We need the weather-side panel of an air conditioner that is pushed through a door cut-out of 454 x 754 mm. A technician takes it off to reach the fan. Places are (x, z) in mm from the panel's centre, seen from outside.

- The case behind it is 447 wide and 750 high. A 1.5 mm gasket on its rim must be squeezed to 1 mm, down to the heads of M4 rivet nuts at x ±214.5, z -323, 0 and 305, and at x ±153, z ±366.
- 730 m³/h of outside air enters a fan ring of 150 mm throat at (90, -152). The ring is fixed at four points on a 208 mm circle, at 45° to the axes.
- The air leaves through a condenser 350 wide and 300 high, centred at (16, 200).
- No 12 mm finger may reach the fan.
- The fan loads the panel with up to 153 Pa.
- The air conditioner runs on 220 V, and the panel must be earthed: a lead from inside ends on an M4 stud on the panel's inner face, at (10, -280).
- Rain may enter, since the space behind drains. Expect sun and -40 to 55 °C.
- Yearly need: 4,000.

A removable outdoor panel with two large grilles suits punched sheet. I use 0.8 mm galvanised steel, powder-coated after punching and bending. The program doesn't draw the M4 earth stud: it is a bought part, welded on before coating, and its thread and seat are masked, since paint would insulate them. The fan's load is 153 Pa x 0.34 m² = 52 N, or 5 N for each of ten screws.

The long edges are bent 8 mm toward the case. These returns stiffen the panel between its screws and cover the gasket's edge. Over them the panel measures 450 mm, so it passes the cut-out with 2 mm a side, and inside them 0.7 mm is left to the case for paint and bend scatter.

Both grilles are 9.5 mm squares at 11.5 mm pitch, too small for a 12 mm finger. The intake has 208 squares, or 0.0188 m², slightly more than the ring's throat of 0.0177 m². The outlet has 780 squares over 343 x 297 mm, nearly the whole condenser, and the air leaves at 0.203 / 0.0704 = 2.9 m/s.

Screw holes are 5 mm, so that M4 screws find their threads.

The part in FreeCAD (millimetres):

```python
"""Rear panel. The origin is the centre of its outer face; x runs as in the brief, the brief's z is y here, and z points outward."""

import FreeCAD as App
import Part
from FreeCAD import Vector
import math

WIDTH, HEIGHT = 450, 750  # over all that passes the door's cut-out, the rear panel's returns too
BOTTOM = 35  # height of the case's underside in the product's coordinates
TOP, MID = BOTTOM + HEIGHT, BOTTOM + HEIGHT / 2
T = 0.8
EDGE = 9  # from the body's edges to screws and rivets
REAR_PLAY = 0.7  # each side, between the case and the rear panel's returns, for coats and bends
CASE_W = WIDTH - 2 * (T + REAR_PLAY)  # over the two sides
SIDE = CASE_W / 2
REAR_RETURN = 8
PANEL_SCREW_Z, PANEL_SCREW_X = (87, MID, 715), 153
RIVET_HOLE = 3.3
M4_WIDE = 5
MESH, MESH_PITCH = 9.5, 11.5
INTAKE_ROWS = (6, 10, 12, 14, 14, 16, 16, 16)
EXHAUST_ROWS = (30,) * 13
TUBE_PITCH = 25
PACK, PACKS = 50, 7
COIL_X, COIL_LENGTH = -191, PACK * PACKS
CONDENSER_Z = 460
CONDENSER_TUBES = 12
OUTER_FAN_AT = (-90, 258)
OUTER_RING_PCD = 208
BOTH = (-1, 1)


def facing_rear(x, z):
    """A place of the product, seen from the rear, in the panel's own frame."""
    return Vector(-x, z - MID, 0)


def circle_of(centre, diameter, count, start=0):
    angles = [math.radians(start + k * 360 / count) for k in range(count)]
    return [centre + Vector(math.cos(a), math.sin(a), 0) * (diameter / 2) for a in angles]


REAR_SIDE_HOLES = [facing_rear(s * (SIDE - EDGE), z) for s in BOTH for z in PANEL_SCREW_Z]
REAR_END_HOLES = [facing_rear(s * PANEL_SCREW_X, z) for z in (BOTTOM + EDGE, TOP - EDGE) for s in BOTH]
OUTER_RING_RIVETS = circle_of(facing_rear(*OUTER_FAN_AT), OUTER_RING_PCD, 4, 45)
CONDENSER_H = CONDENSER_TUBES * TUBE_PITCH
COIL_MIDDLE = COIL_X + COIL_LENGTH / 2


def round_bend(shape, x, z, radius):
    """Fillets the long edges at x and -x."""
    corner = Vector(x, 0, z)
    edges = []
    for e in shape.Edges:
        c = e.CenterOfMass
        if (Vector(abs(c.x), c.y, c.z) - corner).Length < 0.01:
            edges.append(e)
    return shape.makeFillet(radius, edges)


def pins(places, d, reach=4):
    """Cutters for round holes."""
    return [Part.makeCylinder(d / 2, 2 * reach, p - Vector(0, 0, reach)) for p in places]


def grille(centre, rows):
    """Cutters for the square holes of a grille."""
    rows = rows + rows[::-1]
    corner = centre - Vector(MESH / 2, MESH / 2, 2 * T)
    return [Part.makeBox(MESH, MESH, 4 * T, corner + Vector((i - (n - 1) / 2) * MESH_PITCH, (j - (len(rows) - 1) / 2) * MESH_PITCH, 0))
            for j, n in enumerate(rows) for i in range(n)]


half = SIDE + REAR_PLAY + T
inner = half - T
section = [(half, -REAR_RETURN), (half, 0), (-half, 0), (-half, -REAR_RETURN),
           (-inner, -REAR_RETURN), (-inner, -T), (inner, -T), (inner, -REAR_RETURN)]
points = [Vector(x, -HEIGHT / 2, z) for x, z in section]
panel = Part.Face(Part.makePolygon(points + points[:1])).extrude(Vector(0, HEIGHT, 0))
panel = round_bend(panel, inner, -T, T)
panel = round_bend(panel, half, 0, 2 * T)

panel = panel.cut(pins(REAR_SIDE_HOLES + REAR_END_HOLES, M4_WIDE) + pins(OUTER_RING_RIVETS, RIVET_HOLE))
panel = panel.cut(grille(facing_rear(*OUTER_FAN_AT), INTAKE_ROWS)
                  + grille(facing_rear(COIL_MIDDLE, CONDENSER_Z + CONDENSER_H / 2), EXHAUST_ROWS))

result = panel
Part.show(result)
```
